- Closes the underside of a robot arm's base, and comes off when the motor inside needs work.
- The base stands on a flat table on its machined foot. Nothing may stand below that face.
- Datum: the base's vertical axis, with y to the rear.
- The recess in the foot is 4.5 mm deep. It is a 152 mm circle on the axis, joined to a rectangle 110 mm wide that runs back to y = 87, with 9 mm corners.
- Its floor has seven M4 threads at (0, −71), (±61.5, −35.5), (±67, 24) and (±50, 78).
- No load but its own weight; dry, dusty workshop.
- 500 a year.

The plate only has to keep dust out and stay above the table. I cut it by laser from 4 mm 5052 aluminium sheet: the outline is odd, and 500 a year don't justify a punch. In the 4.5 mm recess it lies 0.5 mm inside the foot, so the arm rests on its machined face and never on the plate.

The outline follows the recess with 0.5 mm of play along its sides, which leaves room for the powder coat. The two inner corners, where the circle meets the rectangle, have a 3 mm radius.

Ordinary screw heads would touch the table. The seven 4.5 mm holes are therefore countersunk to 9.1 mm from below, and flat-headed M4 screws end flush. The holes are drilled in a jig after cutting. Tumbling breaks the edges before the black powder coat. The countersinks' rims reach up to 0.2 mm past the outline and nick its lower edge; the tumbling blunts these nicks too, and deeper in the heads still seat all round.

The model, in CadQuery:

```python
"""Bottom plate, drawn upside down: z = 0 is the face on the recess's floor, and z points down. y is to the rear, so x is mirrored."""

import math
import cadquery as cq

CLEAR = {3: 3.4, 4: 4.5, 5: 5.5, 6: 6.6, 8: 9, 10: 11}
SINK = {3: 6.9, 4: 9.1}                         # for ISO 10642
PLATE = 4                               # thickness
BOTTOM_ROUND = 152
BOTTOM_TAB = (110, 87)
BOTTOM_SCREWS = [(0, -71), (-61.5, -35.5), (61.5, -35.5), (-67, 24), (67, 24), (-50, 78), (50, 78)]

radius = BOTTOM_ROUND / 2 - 0.5
side = (BOTTOM_TAB[0] - 1) / 2
rear = BOTTOM_TAB[1] - 0.5
neck = math.sqrt(radius**2 - side**2)   # where the tab's sides leave the round

outline = (
    cq.Workplane("XY")
    .moveTo(-side, neck)
    .threePointArc((0, -radius), (side, neck))
    .lineTo(side, rear)
    .lineTo(-side, rear)
    .close()
)

plate = outline.extrude(PLATE)
plate = plate.edges("|Z").edges(">Y").fillet(9)
plate = plate.edges("|Z").edges("<Y").fillet(3)

# countersunk holes
result = (
    plate.faces(">Z")
    .workplane(origin=(0, 0, PLATE))
    .pushPoints([(-x, y) for x, y in BOTTOM_SCREWS])
    .cskHole(CLEAR[4], SINK[4], 90)
)
```
